A quadcopter's thin plastic canopy and belly need something to screw into at the nose. Measure from the aircraft's centre, at the height of its arms. A flat plate lies 20 mm below; four M3 screws come up through belly and plate at x = ±30 and ±75 mm, 119.5 mm ahead. Three M3 canopy screws enter 6 mm above the datum: one at the middle, where the outer skin is about 159 mm ahead, and one at each x = ±103 mm, where it is about 148 mm ahead and the screw's line is turned some 20 degrees in plan, its head toward the middle. The skin leans back at that height, so each screw's line also rises toward its head, by some 24 degrees at the middle and 30 at the sides. The skin is 1.5 mm thick. Each canopy screw carries about 10 N, outdoors, and the screws are undone often. We need 100 a year.

Seven threads point in four directions, three of them along the normals of a curved skin. Milled, that means several set-ups and a lot of waste. Sintering PA12 gives the whole frame in one piece with no mould, which suits 100 a year.

A rail 159 mm long, 8.5 mm wide and 9 mm high lies on the plate and takes the four lower screws. From it three posts rise, and a 5.5 mm stalk runs from each to a 7.5 mm boss square to the skin. The bosses stop about 2 mm behind the outer skin at the sides and 2.5 mm at the middle, so the 1.5 mm wall seats without being forced outward. Their ends taper to 5.2 mm.

Nylon threads would wear with repeated opening, so every screw gets a 4 mm hole for a melted-in M3 insert, 7.5 mm deep in the rail and 7 mm in the bosses.

CAD program (CadQuery, mm):

```python
"""Nose frame."""

import math
import cadquery as cq

SHELL_WALL = 1.5
SHELL_DRAFT = 3
MOUTH_R = 200
RIM = [(7, -159, 6, -147), (18, -153, 15, -142), (36, -146, 33, -135), (56, -142, 55, -130), (78, -141, 79, -128), (98, -146, 103, -130),
       (114, -152, 125, -136), (126, -157, 138, -144), (137, -165, 143, -148), (150, -166, 146, -149), (166, -150, 149, -146),
       (165, -137, 148, -143), (157, -126, 144, -138), (148, -113, 133, -122), (137, -98, 124, -103), (145, -87, 135, -84),
       (155, -74, 146, -70), (157, -55, 149, -54), (155, -20, 147, -20), (155, 20, 146, 20), (156, 55, 146, 54), (155, 78, 144, 73),
       (145, 90, 134, 87), (138, 99, 125, 104), (148, 113, 133, 122), (157, 126, 144, 138), (165, 137, 148, 143), (166, 150, 149, 146),
       (150, 166, 146, 149), (137, 165, 143, 148), (126, 157, 138, 144), (112, 149, 123, 133), (94, 141, 98, 128), (74, 138, 74, 127),
       (60, 138, 60, 127), (48, 138, 48, 127), (36, 138, 36, 127), (22, 138, 22, 127), (7, 138, 7, 127)]
ROOF_Z, ROOF_CROWN, BROW_Y, TAIL_Y = 47, 8, -60, 92
RIDGE_X, RIDGE_H, HUMP_Y, HUMP_H, HUMP_W = 48, 5, 98, 20, 14
MOUTH_H, MOUTH_RISE = 22, 0.17
CANOPY_SCREW_Z, NOSE_SCREW_X = 6, (-103, 0, 103)
BOSS_DEPTH = SHELL_WALL + 0.4
FRAME_H = 40
RAIL_Y, NOSE_FOOT_X = 119.5, (-75, -30, 30, 75)


def blend(a, b, reach):
    """The higher of two surfaces (the lower, for a negative reach), with the crease between them rounded."""
    overlap = max(abs(reach) - abs(a - b), 0) / abs(reach)
    return (max(a, b) if reach > 0 else min(a, b)) + overlap**2 * reach / 4


def swell(distance, width, fullness=2):
    return math.exp(-abs(distance / width) ** fullness)


def roof(x, y):
    """The canopy's height: a flat between brow and tail, with a crown, the beak, two ridges that end in humps, and the cones over the arms."""
    ahead = BROW_Y - y
    brow = ROOF_Z - (0.2 + 0.25 * (x / 140) ** 2) * ahead - 0.002 * max(ahead, 0) ** 2
    z = blend(blend(ROOF_Z, brow, -2), ROOF_Z - 0.6 * (y - TAIL_Y), -8)
    z += ROOF_CROWN * swell(x, 60) * swell(y - 40, 120, 4) + 4 * swell(x, 26, 1.2) * swell(y + 140, 50)
    z += RIDGE_H * swell(x - RIDGE_X, 24) * swell(y - 20, 115, 4)
    z += HUMP_H * swell(x - RIDGE_X, HUMP_W, 3) * swell(y - HUMP_Y, 42 if y < HUMP_Y else 18)
    along, across = (x + abs(y)) / 2**0.5, (x - abs(y)) / 2**0.5
    return blend(z, MOUTH_H + MOUTH_RISE * (MOUTH_R - max(along, 130)) - across**2 / 70, 8)


def stations():
    """Three stations to each row of RIM, on the fair curve that the rows guide."""
    rows = [(-x, y, -u, v) for x, y, u, v in RIM[:1]] + RIM + [(-x, y, -u, v) for x, y, u, v in RIM[-1:]]
    spans = [(three, t) for three in zip(rows, rows[1:], rows[2:]) for t in (0, 1 / 3, 2 / 3)] + [(rows[-3:], 1)]
    return [[(p * (1 - t) ** 2 + q * (1 + 2 * t * (1 - t)) + r * t * t) / 2 for p, q, r in zip(*three)] for three, t in spans]


def rib(station, skirt):
    """Points from below the rim up the drafted wall and halfway round the shoulder."""
    rim, inner = cq.Vector(*station[:2]), cq.Vector(*station[2:])
    inset, way, lean = (inner - rim).Length, (inner - rim).normalized(), math.tan(math.radians(SHELL_DRAFT))
    knee = max(roof(inner.x, inner.y) - 1.15 * inset, 2)
    points = [rim + way * (z * lean) + cq.Vector(0, 0, z) for z in (-skirt + (knee + skirt) * k / 3 for k in range(3))]
    for turn in map(math.radians, range(0, 46, 15)):
        p = rim + way * (knee * lean + (inset - knee * lean) * (1 - math.cos(turn) + 0.04 * math.sin(2 * turn)))
        points.append(p + cq.Vector(0, 0, knee + (roof(p.x, p.y) - knee) * math.sin(turn)))
    return points


def canopy_wall():
    """The outer faces of the canopy's wall and lower shoulder, lofted ring by ring."""
    rings = []
    for row in zip(*[rib(station, 8) for station in stations()]):
        sides = (list(row), [cq.Vector(-p.x, p.y, p.z) for p in row[::-1]])
        rings.append(cq.Wire.assembleEdges([cq.Edge.makeSpline(side, parameters=list(range(len(side)))) for side in sides]))
    return [face for k in (0, 3) for face in cq.Solid.makeLoft(rings[k:k + 4]).Faces()]


def canopy_seats():
    """Where each canopy screw bears: on the outer skin, with z along its normal."""
    seats = []
    wall = canopy_wall()
    for x in NOSE_SCREW_X:
        beside = abs(x) + 0.01
        line = cq.Edge.makeLine(cq.Vector(beside, 0, CANOPY_SCREW_Z), cq.Vector(beside, -200, CANOPY_SCREW_Z))
        hits = [(v.Center(), face) for face in wall for v in line.split(face).Vertices() if -199 < v.Center().y < -1]
        point, face = min(hits, key=lambda hit: hit[0].y)
        normal = face.normalAt(point)
        if normal.y > 0:
            normal = normal * -1
        side = (x > 0) - (x < 0)
        seats.append(cq.Plane(cq.Vector(x, point.y, point.z), None, cq.Vector(normal.x * side, normal.y, normal.z)))
    return seats


def boss_face(seat):
    """Behind the canopy's wall; the curved nose and the beak's crease need a little more room."""
    depth = BOSS_DEPTH + (0.6 if seat.origin.x == 0 else 0.2)
    return cq.Plane(seat.origin - seat.zDir * depth, None, seat.zDir)


def make_nose_frame():
    """A rail on the lower plate that takes the belly's screws, with a stalk to each canopy screw."""
    y, feet, floor = -RAIL_Y, NOSE_FOOT_X, -FRAME_H / 2
    frame = cq.Workplane("XY", origin=(0, y, floor)).slot2D(2 * feet[-1] + 9, 8.5).extrude(9)
    boss = (
        cq.Workplane("XZ")
        .polyline([(0, -8), (7.5 / 2, -8), (7.5 / 2, -1.8), (5.2 / 2, 0), (0, 0)])
        .close()
        .revolve(360, (0, 0), (0, 1))
    )
    for seat in canopy_seats():
        knee = cq.Vector(max(feet[0], min(feet[-1], seat.origin.x)), y, 0)
        post = cq.Workplane("XY", origin=(knee.x, knee.y, 4)).circle(4).extrude(-16)
        reach = seat.origin - seat.zDir * 6 - knee
        stalk = cq.Solid.makeCylinder(5.5 / 2, reach.Length, knee, reach)
        face = boss_face(seat)
        frame = (
            frame.union(post)
            .union(cq.Workplane(obj=stalk))
            .union(cq.Workplane(obj=boss.val().moved(face.location)))
            .cut(cq.Workplane(face).circle(4 / 2).extrude(-7))
        )
    screws = cq.Workplane("XY", origin=(0, y, floor)).pushPoints([(x, 0) for x in feet]).circle(4 / 2).extrude(7.5)
    return frame.cut(screws)


result = make_nose_frame()
```
